- Bearing and spacer at the head end of a robot arm's levelling link; one on each side of the link, 20 a year.
- Link: square tube 30 x 30 mm, wall 2 mm, with a 14 mm hole through both walls.
- Pin: ground, 7.95 mm across, fixed in two plates whose inner faces lie 33 mm from the link's middle.
- The link swings up to 65 degrees on the pin, once or twice for every berry picked.
- Load: up to 55 N on each bush, across the pin.
- The widths of tube and plates can scatter by 0.5 mm in all. The link must never jam, and nobody will grease it.
- Warm, humid greenhouse.

Nobody greases it and the air is damp, so a plain bush of acetal does the job: it runs dry on a ground pin and hardly swells. Twenty a year are turned from bar, faced and reamed first, then turned round for the spigot.

The spigot is 14.04 mm for a press in the 14 mm hole, and 6 mm long, so it reaches through the 2 mm wall and guides itself in. The body of 16 mm gives a shoulder of 1 mm against the tube. The bore is 8 mm, 0.05 mm over the pin. The press closes it by up to 0.04 mm at the tube's wall, which can leave as little as 0.01 mm, so both bushes are reamed to 8 mm again, in line, once they sit in the link.

Outside the tube the body is 17.6 mm long and ends 0.4 mm short of the plate. The two sides together leave 0.8 mm, more than the 0.5 mm of scatter, with a little for warmth. The load is light: 55 N on 8 x 23.6 mm is 0.3 MPa.

The model, in CadQuery:

```python
"""Head bush. z = 0 lies on the tube's outer face, 15 from the link's middle; the spigot points to -z, into the tube."""

import cadquery as cq

LEAD_IN = 0.5
LINK_TUBE = 30
LINK_PIN = 8
LINK_BUSH = 14
BUSH_BODY = 16
BUSH_PLAY = 0.4  # from each of the link's bushes to the plate beside it: room for the tube's width and for warm acetal
FORK_IN = 33


def half_section(profile):
    """A turned piece's half section: radius, z."""
    return cq.Workplane("XZ").polyline(profile).close()


gap = FORK_IN

c, r, bore, body, end = LEAD_IN, LINK_BUSH / 2 + 0.02, LINK_PIN / 2, BUSH_BODY / 2, gap - LINK_TUBE / 2 - BUSH_PLAY
bush = half_section(
    [(bore, -6), (r - c, -6), (r, c - 6), (r, 0), (body, 0), (body, end - c), (body - c, end), (bore, end)]
).revolve(360, (0, 0, 0), (0, 1, 0))

result = bush
```
